This rail is the upper left side of an underwater robot's frame, which floods with pool water and must drain again. Measured from the rail's middle, its ends enter PP-R fusion fittings with 20 mm sockets, 16 mm deep, whose stops lie at ±152 mm. The posts below stand at ±163 mm.

A thruster hangs from it on a 6 mm steel stud at +5 mm. The stud passes through the rail's axis, 24 degrees from plumb with its lower end inboard, and ends in a 3 mm tip flush with the rail's upper side. A 2.5 x 18 mm spring pin crosses it on the axis, driven from outboard. A hand may lean on the middle with 100 N, and a knock may twist the stud with 1.35 N m. We need 100 a year.

The fusion sockets settle the stock: PP-R water pipe, 20 x 3.4, sawn to 304 mm so that it meets both stops. It melts into the fittings, and being lighter than water it costs no float.

The stud's hole is 5.9 mm in the lower wall, a press fit for 6 mm. Only a 3 mm hole goes through the upper wall for the tip, which holds the stud at two points and takes little from the section. The pin's hole is 2.5 mm and 18.5 mm deep, so it stops inside the inboard wall.

With the ends free to turn, 100 N gives 100 x 326 / 4 = 8,150 N mm. On roughly 420 mm³ left at the holes that is about 20 MPa, under PP-R's 25 MPa, and fused ends lower it. The pin's inboard end bears on only 1.4 mm of wall at about 25 MPa, so that joint needs a test. Two 3 mm flood holes go through both walls, 80 mm either side of the stud.

The model, in build123d:

```python
"""Left top rail."""

from build123d import *

PIPE_D, PIPE_WALL = 20, 3.4  # PP-R water pipe 20 x 3.4, EN ISO 15874: lighter than water, so small floats carry the vehicle
FIT_LEG = 27
SOCKET_DEPTH = 16
FLOOD_D = 3
ONE_WALL, BOTH_WALLS = 9, 24  # depths of cross holes in pipe
STOP = FIT_LEG - SOCKET_DEPTH
LENGTH = 434
END_Y = LENGTH / 2
POST_Y = END_Y - 2 * FIT_LEG
MID_Y = 5  # station of the thruster's stud, midway between the two flood holes
RAIL_PITCH = 80
SIDE_RAIL_L = 2 * (POST_Y - STOP)
HANG_ANGLE = 24
STUD_HOLE = 5.9
STUD_TIP_D = 3
PIN_D = 2.5
PIN_L = 18
LOW = (Align.CENTER, Align.CENTER, Align.MIN)
RAIL_HOLES = [(MID_Y + k * RAIL_PITCH, 0, FLOOD_D, BOTH_WALLS) for k in (-1, 0, 1)]


def top_rail_holes(side):
    """Two flood holes, and between them the holes for the stud, for its tip and for its pin."""
    lean = side * HANG_ANGLE
    return [RAIL_HOLES[0], RAIL_HOLES[2], (MID_Y, lean + 180, STUD_HOLE, ONE_WALL), (MID_Y, lean, STUD_TIP_D, ONE_WALL), (MID_Y, lean + side * 90, PIN_D, PIN_L + 0.5)]


length = SIDE_RAIL_L
holes = top_rail_holes(-1)
d = PIPE_D
wall = PIPE_WALL

with BuildPart() as part:
    with BuildSketch(Plane.YZ):
        Circle(d / 2)
        Circle(d / 2 - wall, mode=Mode.SUBTRACT)
    extrude(amount=length / 2, both=True)
    for x, angle, size, depth in holes:
        with Locations(Location((x, 0, 0), (angle, 0, 0)) * Pos(0, 0, d / 2 - depth)):
            Cylinder(size / 2, depth + 1, align=LOW, mode=Mode.SUBTRACT)

result = part.part
```
